We need the main member of the arm that holds a slicing knife beside a meat spit, 150 a year. It runs level, from left to right. Measure from its left end and its own centre line.

At the left end it is welded to the open end of a box 40 mm deep and 80 mm high, with the tops flush. A 2 mm plate closes the box below it. At 265 mm a plate closes it and carries a shaft bearing. An 8 mm sensing shaft runs its whole length, 8 mm below centre and 3 mm in front of it, and must turn freely. At 205 mm a 40 × 50 mm tube joins the front face at 45° and carries the knife head. The knife's 5 mm lead must pass from one to the other without touching the shaft.

The knife is 405 mm from the left end. In a jam, expect 600 N upward and 600 N toward the front there, together. Hot fat and nightly washing are normal.

The shaft has to run inside the arm, so the arm is a hollow section: 304 tube, 40 mm deep, 50 mm high, 2 mm wall, sawn square to 265 mm. It matches the depth of the box at its left end and the tube that joins it, so its top, front and rear walls run on into the box's. Its lower wall meets only the edge of the plate that closes the box.

The left end is the worst place. That plate is too thin to take the lower wall's pull, so I count only the other three walls there. Lifting gives 600 × 405 = 243,000 N mm over 2,302 mm³, or 106 MPa. The push to the front gives 243,000 over 4,002, or 61 MPa. Together that is 167 MPa in the lower rear corner, five sixths of the steel's yield of 200 MPa. It holds, with little to spare.

One hole is needed, for the lead. It is 22 mm across, in the front face at 205 mm, and opens into the joining tube. I set it 8 mm above centre, so its lower edge lies 1 mm above the top of the shaft and the lead enters over it.

The hole alone doesn't keep the lead off the shaft. The lead comes from the box, and without a guide nothing would hold it up on those 205 mm, so it could sag onto the shaft. Before the arm is welded to the box, a guide of 304 tube, 10 mm across with a 1 mm wall and 170 mm long, is welded into the upper rear corner at the left end. The stresses from lifting and pushing nearly cancel in that corner, so it is the best place for the weld. The lead is pulled through the guide by a wire laid in before the arm's ends are closed, and crosses above the shaft from the guide's end to the hole. The edges of the guide's bore and of the hole are rounded by 0.5 mm, so that they don't cut the lead.

The part in CadQuery (millimetres):

```python
"""Arm tube, along z from its left end, with x to the rear and y up."""

from math import pi, tan
import cadquery as cq

ARM_FRONT, ARM_D, ARM_H, ARM_WALL = -397, 40, 50, 2
CORNER_X = (-539, -405)
ARM_END = -140
BEAM_FRONT = -465
BEAM_X = (-160, 122)
GUIDE_D, GUIDE_BORE, GUIDE_LENGTH = 10, 8, 170  # a tube that keeps the knife's lead off the shaft
GUIDE_AT = (ARM_D / 2 - ARM_WALL - GUIDE_D / 2 + 0.2, ARM_H / 2 - ARM_WALL - GUIDE_D / 2 + 0.2)  # drawn 0.2 into both walls, in place of its weld


def tube(w, h, wall, length):
    """Rectangular tube along z."""
    outside = cq.Workplane("XY").rect(w, h).extrude(length).edges("|Z").fillet(wall)
    inside = cq.Workplane("XY").rect(w - 2 * wall, h - 2 * wall).extrude(length)
    return outside.cut(inside)


JOG = ARM_FRONT - BEAM_FRONT
JOG_END_X = BEAM_X[0] + ARM_D / 2 * tan(pi / 8)
JOG_START_X = JOG_END_X - (JOG - ARM_D / 2)

lead_hole = (
    cq.Workplane("YZ", origin=(-ARM_D / 2, 0, 0))
    .moveTo(8, JOG_START_X - CORNER_X[1])
    .circle(11)
    .extrude(ARM_WALL)
)
guide = cq.Workplane("XY").moveTo(*GUIDE_AT).circle(GUIDE_D / 2).extrude(GUIDE_LENGTH)
guide_bore = cq.Workplane("XY").moveTo(*GUIDE_AT).circle(GUIDE_BORE / 2).extrude(GUIDE_LENGTH)

result = (
    tube(ARM_D, ARM_H, ARM_WALL, ARM_END - CORNER_X[1])
    .cut(lead_hole)
    .union(guide)
    .cut(guide_bore)
    # The edges that the lead passes, at the guide's bore and the 22 mm hole
    .edges("%CIRCLE")
    .filter(lambda edge: round(edge.radius(), 3) in (GUIDE_BORE / 2, 11))
    .fillet(0.5)
)
```
